- This is the upper rear member of a clean cabinet's frame. It holds the top of a fan filter unit and of the rear skin.
- It fits between two 80 mm square posts, 730 mm apart, flush with their outer faces and with the frame's top, 2000 mm above the floor.
- Datum for the points below: middle of the length, 1960 mm above the floor.
- Outer face: M5 screws of two corner covers, 337 mm left and right, at datum height.
- Inner face: three M5 screws of the filter unit, at 0 and ±283 mm, 20 mm below the datum. The unit weighs about 7 kg and is also held by a member below.
- Top face: a skin panel's 1.5 mm tongue rests on it, reaching 20 mm in from the outer face.
- Each screw must go in through its own face, with no nut to hold.
- 60 a year, for a room at 20 to 25 °C.

Screws enter from two sides and no nut can be held behind them, so the member itself must carry the threads. It is an 80 x 80 mm hollow section in S235, 730 mm long, sawn, drilled, tapped and welded between the posts.

The threads set the wall. At 5 mm it is as thick as the M5 screws, which gives about six turns at 0.8 mm pitch. Bending would allow far less: the whole filter unit at mid-span gives 70 N x 730 / 4 / 32 300 mm³ = 0.4 N/mm².

Two threads in the outer wall take the corner covers, and three in the inner wall take the filter unit. All five lie on the flat part of the walls, clear of the 10 mm corner radii. The top stays plain, so that the panel's tongue lies flat on it.

CAD program (FreeCAD, mm):

```python
"""Rear top rail."""

import FreeCAD as App
import Part
from FreeCAD import Vector

TUBE, TUBE_R = 80, 10
RAIL_WALL = 5
FRAME_X = 445  # outer faces
FRAME_TOP = 2000
INNER_X = FRAME_X - TUBE
END_RAIL = 2 * INNER_X
LIP = 26
REAR_LEG = 95
REAR_BAY = FRAME_X - REAR_LEG
PIVOT_X = 13
LIP_Z = [1505, 1960]
FILTER_Z = 1720
FILTER_SCREW_Z = 220
RIGHT = Vector(1, 0, 0)
BACK = Vector(0, 1, 0)


def about(width, middle=0):
    return middle - width / 2, middle + width / 2


def fan_box_half(bay):
    return bay - LIP - 1


def filter_screws(bay):
    return [(k * (fan_box_half(bay) - 40), z) for k in (-1, 0, 1) for z in about(2 * FILTER_SCREW_Z, FILTER_Z)]


def lip_screws(bay):
    return [(x, z) for x in about(2 * (bay - PIVOT_X)) for z in LIP_Z]


def rounded_bar(length, size, radius):
    bar = Part.makeBox(length, size, size, Vector(-length / 2, -size / 2, -size / 2))
    corners = [e for e in bar.Edges if e.BoundBox.XLength > length / 2]
    return bar.makeFillet(radius, corners)


def tube(length, wall):
    """A hollow section about the origin."""
    outside = rounded_bar(length, TUBE, TUBE_R)
    inside = rounded_bar(length, TUBE - 2 * wall, TUBE_R - wall)
    return outside.cut(inside)


def wall_holes(bay, z, width=TUBE, depth=RAIL_WALL):
    """Taps the rail whose underside is at z for what a door bay screws to it. Its outer face is -y."""

    def on_rail(points):
        return [(x, h - z - TUBE / 2) for x, h in points if z < h < z + TUBE]

    front = [Part.makeCylinder(5 / 2, depth, Vector(x, -width / 2, h), BACK) for x, h in on_rail(lip_screws(bay))]
    back = [Part.makeCylinder(5 / 2, depth, Vector(x, width / 2, h), -BACK) for x, h in on_rail(filter_screws(bay))]
    return front + back


length = END_RAIL
bay = REAR_BAY
z = FRAME_TOP - TUBE

rail = tube(length, RAIL_WALL)
for hole in wall_holes(bay, z):
    rail = rail.cut(hole)

result = rail
Part.show(result)
```
